This shaft turns and presses the upper wheel of a lapping machine; heights are from the centre of the wheel's spherical bearing (50 mm bore, 35 mm wide). Two 45 mm taper roller bearings, 20 mm wide, with undersides at 302 and 412 mm, carry it in a quill that rises 120 mm and sinks 20 mm, while a drive hub with an involute spline (module 2, 25 teeth, 20°, 47 mm minor diameter) stays in place, at 183 to 257 mm in the working position. A loose drive ring at 21 to 37 mm and a splined collar at 37 to 59 mm pass the torque on: 700 N m at peak, 1,500 N m when their shear pins part, with 6.7 kN of thrust at 104 rpm. A still 14 mm measuring tube of low-alloy steel runs through the middle and must lengthen with the shaft when both warm alike; 40 a year.

42CrMo4 is a low-alloy steel like the measuring tube's, so equal warming lengthens both alike, and it carries the torque easily. The weakest section under torque is the spline's 45 mm root with its 18 mm bore: 1,500 N m / 17,400 mm³ = 86 MPa when the pins part. The bore leaves 2 mm round the tube.

The spline runs from 27 to 302 mm. The hub covers 63 to 277 mm of it over the full stroke, so it is always fully engaged, and at the top it stops 4 mm short of the collar. The teeth are 0.1 mm thin so that they slide.

Everything above the spline is about 45 mm or less and passes through the hub's 47 mm bore, so the shaft goes in from below. A 62 mm shoulder carries the drive ring on top and presses on the spherical bearing underneath. M45x1.5 threads at both ends take slotted nuts, with slots for their tab washers.

The shaft is turned and gun drilled. Its spline is hobbed, and shaped near the 62 mm shoulder, which a hob would cut into. The bearing seats are ground, with undercuts at the shoulders.

The part in build123d (millimetres):

```python
"""Upper spindle; z = 0 lies 88 mm below the centre of the spherical bearing."""

import math
from build123d import *

def polar(r, angle, centre=(0, 0)):
    return centre[0] + r * math.cos(math.radians(angle)), centre[1] + r * math.sin(math.radians(angle))


SEAT = 0.015
LEAD, UNDERCUT, UNDERCUT_W = 1, 0.6, 3  # lead-in chamfer; relief at a ground shoulder, on the diameter, and its width
B32009 = (45, 75, 20)
GE50 = (50, 75, 35)
KM18, KM10, KM9, KM8 = (90, 120, 16), (50, 70, 11), (45, 65, 10), (40, 58, 9)
NUT_PITCH = {KM18: 2, KM10: 1.5, KM9: 1.5, KM8: 1.5}
TAB_WASHER = {KM18: (1.75, 10, 3.5), KM9: (1.25, 6, 2.5)}  # DIN 5406: thickness, width and height of the inner tab
SPLINE_MODULE, SPLINE_N, SPLINE_PLAY = 2, 25, 0.1  # involute, 20 degrees
SPLINE_ROOT, SPLINE_MINOR, SPLINE_MAJOR = (SPLINE_MODULE * (SPLINE_N + more) for more in (-2.5, -1.5, 2))
FLOAT_Z = 88
DRIVE_RING_Z = 109
QUILL_Z = 390
SPINDLE_TOP_Z = 500
SPINDLE_BORE = 18
ADD = Mode.ADD
CUT = Mode.SUBTRACT
HOME, MIDDLE = Location(), [(0, 0)]
SECTION = {"X": Plane.YZ, "Y": Plane.XZ, "Z": Plane.XY}
WAY = {"+X": Vector(1, 0, 0), "-X": Vector(-1, 0, 0), "+Y": Vector(0, 1, 0), "-Y": Vector(0, -1, 0), "+Z": Vector(0, 0, 1), "-Z": Vector(0, 0, -1)}


def rect(u0, u1, v0, v1, r=0):
    return [(u0, v0, r), (u1, v0, r), (u1, v1, r), (u0, v1, r)]


def outline(corners):
    """A face through corners (u, v), or (u, v, radius) where they are rounded."""
    points, turns = [Vector(*corner[:2]) for corner in corners], []
    for k, (corner, point) in enumerate(zip(corners, points)):
        radius = corner[2] if len(corner) > 2 else 0
        if radius:
            back, ahead = ((points[(k + step) % len(points)] - point).normalized() for step in (-1, 1))
            half = math.radians(back.get_angle(ahead)) / 2
            leg, rise = radius / math.tan(half), radius / math.sin(half) - radius
            turns.append([point + back * leg, point + (back + ahead).normalized() * rise, point + ahead * leg])
        else:
            turns.append([point])
    return joined_up(turns)


def joined_up(turns):
    """A face whose corners and three-point arcs are joined by straight lines."""
    edges = []
    for turn, following in zip(turns, turns[1:] + turns[:1]):
        if len(turn) == 3:
            edges.append(Edge.make_three_point_arc(*turn))
        if (following[0] - turn[-1]).length > 1e-6:
            edges.append(Edge.make_line(turn[-1], following[0]))
    return Face(Wire(edges))


def push(faces, axis, start, end, mode=ADD, at=HOME):
    """Extrudes faces along an axis, from start to end."""
    plane = at * Pos(WAY["+" + axis] * start) * SECTION[axis].location
    way = (at * Pos(WAY["+" + axis])).position - at.position
    extrude([plane * face for face in faces], amount=end - start, dir=way, mode=mode)


def prism(corners, axis, start, end, mode=ADD, at=HOME):
    push([outline(corners)], axis, start, end, mode, at)


def rods(d, spots, axis, start, end, mode=ADD, at=HOME):
    push([Pos(*spot) * Face(Wire.make_circle(d / 2)) for spot in spots], axis, start, end, mode, at)


def bore(d, start, end, at=HOME):
    rods(d, MIDDLE, "Z", start, end, CUT, at)


def turned(profile, mode=ADD, at=HOME, arc=360):
    """Revolves a profile of (radius, z) about z."""
    revolve(at * (Plane.XZ * outline(profile)), Axis.Z.located(at), arc, mode=mode)


def step_corners(start, steps):
    levels = [start] + [top for d, top in steps]
    return [corner for (d, top), z in zip(steps, levels) for corner in ((d / 2, z), (d / 2, top))]


def led_in(path, side, lead):
    """The inner corners of a path; those that turn left (side 1) or right (-1) are chamfered, where the step has room for it."""
    corners = []
    for a, b, c in zip(*([Vector(*point) for point in path[k:]] for k in range(3))):
        room = min((b - a).length, (c - b).length)
        if (b - a).cross(c - b).Z * side > 0 and room > UNDERCUT:
            size = lead if room > 2 * lead else min(lead, 0.5)
            corners += [tuple(b + (end - b).normalized() * size)[:2] for end in (a, c)]
        else:
            corners.append((b.X, b.Y))
    return corners


def shaft(start, *steps, lead=LEAD):
    """Steps with a lead-in on each edge."""
    ends = (0, start), (0, steps[-1][1])
    turned([ends[0], *led_in([ends[0], *step_corners(start, steps), ends[1]], 1, lead), ends[1]])


def seat_under(d, shoulder):
    """The steps of a ground seat that ends in an undercut below its shoulder."""
    return (d, shoulder - UNDERCUT_W), (round(d) - UNDERCUT, shoulder)


def seat_over(d, shoulder, top):
    return (round(d) - UNDERCUT, shoulder + UNDERCUT_W), (d, top)


def nut_relief_d(nut):
    return nut[0] - 2 * NUT_PITCH[nut]


def thread_under(nut, face):
    """The steps of a shaft nut's thread below a bearing's face, and of its relief within the bearing."""
    return (nut[0], face + LEAD), (nut_relief_d(nut), face + LEAD + 2 * NUT_PITCH[nut])


def thread_over(nut, face, top):
    """The steps of a bearing's seat up to its face, the relief and the nut's thread."""
    return (nut[0] + SEAT, face - LEAD - 2 * NUT_PITCH[nut]), (nut_relief_d(nut), face - LEAD), (nut[0], top)


def tab_slot(nut, face, end):
    """Floor, width and ends of the slot for a tab washer, from the thread's end to just past the bearing's face."""
    _, width, height = TAB_WASHER[nut]
    return nut[0] / 2 - height - 0.5, width + 1, min(face, end) - width / 2, max(face, end) + width / 2


def slot_outline(width, start, end):
    return rect(-width / 2, width / 2, start, end, width / 2)


def shaft_slots(slots):
    """Round-ended slots in the +x side of a shaft."""
    for floor, width, start, end in slots:
        prism(slot_outline(width, start, end), "X", floor, floor + width, CUT)


def spline(play=0):
    """The section of the splined shaft, or without play that of the hub's bore."""
    pitch, pressure = SPLINE_MODULE * SPLINE_N / 2, math.radians(20)
    base, tip = pitch * math.cos(pressure), SPLINE_MAJOR / 2 + (0 if play else SPLINE_MODULE / 4)

    def on_flank(r, side):
        slope = math.acos(min(base / r, 1))
        half = (math.pi * SPLINE_MODULE / 2 - play) / (2 * pitch) + math.tan(pressure) - pressure - math.tan(slope) + slope
        return Vector(*polar(r, side * math.degrees(half)))

    radii, foot = (base, pitch, tip + 0.1), SPLINE_ROOT / 2 - 1
    tooth = joined_up([[on_flank(foot, -1)], [on_flank(r, -1) for r in radii], [on_flank(r, 1) for r in radii[::-1]], [on_flank(foot, 1)]])
    core, tips = (Face(Wire.make_circle(r)) for r in (SPLINE_ROOT / 2, tip))
    return ((core + [Rot(0, 0, 360 * k / SPLINE_N) * tooth for k in range(SPLINE_N)]) & tips).faces()


SPINDLE_FACES = (FLOAT_Z - GE50[2] / 2, SPINDLE_TOP_Z + B32009[2])  # where its two nuts bear
SPINDLE_ENDS, SPLINE_Z = (SPINDLE_FACES[0] - KM9[2] - 3, SPINDLE_FACES[1] + KM9[2] + 3), (DRIVE_RING_Z + 6, QUILL_Z)
SPINDLE_SLOTS = [tab_slot(KM9, face, end) for face, end in zip(SPINDLE_FACES, SPINDLE_ENDS)]

nose = SPINDLE_FACES[0]
with BuildPart() as part:
    shaft(SPINDLE_ENDS[0], *thread_under(KM9, nose), *seat_under(GE50[0] + SEAT, nose + GE50[2]), (62, DRIVE_RING_Z), (SPLINE_ROOT, QUILL_Z),
          *seat_over(B32009[0] + SEAT, QUILL_Z, QUILL_Z + B32009[2] + 2), (B32009[0] - 1, SPINDLE_TOP_Z - 4), *thread_over(KM9, SPINDLE_FACES[1], SPINDLE_ENDS[1]))
    push(spline(SPLINE_PLAY), "Z", *SPLINE_Z)
    bore(SPINDLE_BORE, *SPINDLE_ENDS)
    shaft_slots(SPINDLE_SLOTS)

result = part.part
```
